- Job: give a vacuum gauge or a tube fitting a threaded port on the thin wall of a vacuum cylinder.
- Cylinder: steel, 127 mm outside, 120 mm bore. Each port has a flat, round seat 16.2 mm across, 62.5 mm from the cylinder's axis, with a 3 mm hole at its centre.
- Datum: the seat. The fittings have G1/8 or R1/8 studs that enter 5.5 mm. Their throttled tips must stay clear of the seat.
- One port passes through a slot 24 mm wide in a sheet guard.
- Load: up to 1 bar of vacuum, a 150 g gauge and the tightening of a taper thread.
- The joint to the cylinder must be airtight and permanent. The bore is honed afterwards.
- 400 a year.

The cylinder wall is only 3.5 mm thick, and 2.5 mm under the seat, too little for a G1/8 thread. A separate ring supplies the length.

It is S235, which welds readily to the steel cylinder, drilled and parted from 16 mm bright bar. That diameter drops into the 16.2 mm seat, which centres it for an airtight weld all round, and it passes the 24 mm slot.

The length is 7.5 mm: 5.5 mm for the stud and 2 mm of room before the throttled tip. Around the thread's 9.7 mm major diameter the wall is 3.1 mm, enough to take a taper thread being drawn up.

The thread is tapped after welding, so heat can't distort it. Only the outer rim is chamfered, by 0.5 mm. The inner end stays square on its seat.

The part in CadQuery (millimetres):

```python
"""Port boss."""

import cadquery as cq

G18 = (9.728, 0.907)
EDGE = 0.5  # broken edge of the outer rim
PORT_BOSS_D = 16
PORT_BOSS_L = 7.5

result = (
    cq.Workplane("XY")
    .circle(PORT_BOSS_D / 2)
    .extrude(PORT_BOSS_L)
    .faces(">Z")
    .edges()
    .chamfer(EDGE)
    .faces(">Z")
    .workplane()
    .hole(G18[0])
)
```
